Please seal the joint between a robot vacuum cleaner's dust bin and its cover. Plan sizes are from the robot's centre, y rearward.

The bin's rim is 1.8 mm wide and runs round x ±99, y −62 to 19.3. At both ends it steps in to x ±92 between y −26 and −6. When the cover is latched, its flat underside stands 1.4 mm above the rim. A thin frame under the cover, x ±88.6 and y −58.6 to 15.9 with corners of 3.2, dips into the bin. The latch arms, 14 wide about y −16, start at x ±92.15 and must stay free.

The joint sees 2,500 Pa and fine dust, and is opened every few days by hand, so it may not need much force. The seal should stay on the cover. 100,000 a year.

Two latches and a thumb cannot squeeze solid rubber, so the seal is soft foam. With a sheet 2 mm thick, the 1.4 mm gap squeezes it by 30%: enough to take up a slightly uneven rim, while the latches stay light.

It is cut in one piece, so there is no joint to leak. The opening is x ±88.8 and y −58.8 to 16.1, 0.2 mm outside the cover's frame, which centres the foam while it is glued on. Outside it follows the cover. That leaves 3.2 mm of width in front, behind and at the latches, so the 1.8 mm rim always lands on foam. At the ends it is wider, which makes it easier to handle.

Two notches, 15 mm wide and cut in to x ±92, keep the foam off the latch arms.

CAD program (build123d, mm):

```python
"""Bin gasket. Foam under the cover, which the bin's rim squeezes by 30%."""

from build123d import *

DRAFT = 0.7
BIN_X = 99
BIN_Y0 = -62
BIN_Y1 = 19.3
BIN_LATCH_X = 92
BIN_LATCH_Y = -16
BIN_LATCH_W = 14
GASKET_T = 2
GASKET_W = 3.2
CUT = Mode.SUBTRACT
ORIGIN = [(0, 0)]


def rect(x0, x1, y0, y1, r=0):
    with BuildSketch() as sketch:
        with Locations(((x0 + x1) / 2, (y0 + y1) / 2)):
            RectangleRounded(abs(x1 - x0), abs(y1 - y0), r) if r else Rectangle(abs(x1 - x0), abs(y1 - y0))
    return sketch.sketch


def poly(*corners):
    """Corners are (x, y) or (x, y, radius)."""
    points = [corner[:2] for corner in corners]
    twice_area = sum(a[0] * b[1] - a[1] * b[0] for a, b in zip(points, points[1:] + points[:1]))
    with BuildSketch() as sketch:
        Polygon(*(points if twice_area > 0 else points[::-1]), align=None)
        for x, y, *r in corners:
            if r:
                fillet(sketch.vertices().sort_by_distance((x, y, 0))[0], *r)
    return sketch.sketch


def prism(sketch, z0, z1, draft=DRAFT, on=Plane.XY):
    """The sketch at z0, drawn out to z1 and narrowing by the draft on its way."""
    face = sketch.faces()[0]
    face, way = face if face.normal_at().Z > 0 else -face, Vector(0, 0, abs(z1 - z0))
    solid = Solid.extrude_taper(face, way, draft) if draft else Solid.extrude(face, way)
    return (solid if z1 > z0 else solid.mirror(Plane.XY)).moved(on.location * Pos(0, 0, z0))


def pad(sketch, z0, z1, draft=DRAFT, mode=Mode.ADD, at=ORIGIN, on=Plane.XY):
    solid = prism(sketch, z0, z1, draft, on)
    with Locations(*at):
        add(solid, mode=mode)


def pocket(sketch, z0, z1, draft=DRAFT, at=ORIGIN, on=Plane.XY):
    pad(sketch, z0, z1, draft, CUT, at, on)


def cut_sheet(outline, thickness):
    with BuildPart() as sheet:
        pad(poly(*outline), 0, thickness, 0)
    return sheet.part


GASKET_HOLE = (BIN_LATCH_X - GASKET_W, BIN_Y0 + GASKET_W, BIN_Y1 - GASKET_W)  # x, and y in front and behind
GASKET_END = [(BIN_X, BIN_Y0, 5), *[(x, BIN_LATCH_Y + s * (BIN_LATCH_W / 2 + 0.5)) for s in (-1, 1) for x in (BIN_X, BIN_LATCH_X)[::-s]], (BIN_X, BIN_Y1, 5)]
GASKET_OUTLINE = GASKET_END + [(-x, *rest) for x, *rest in GASKET_END[::-1]]

x, y0, y1 = GASKET_HOLE
with BuildPart() as gasket:
    add(cut_sheet(GASKET_OUTLINE, GASKET_T))
    pocket(rect(-x, x, y0, y1, 3.2), 0, GASKET_T, 0)

result = gasket.part
```
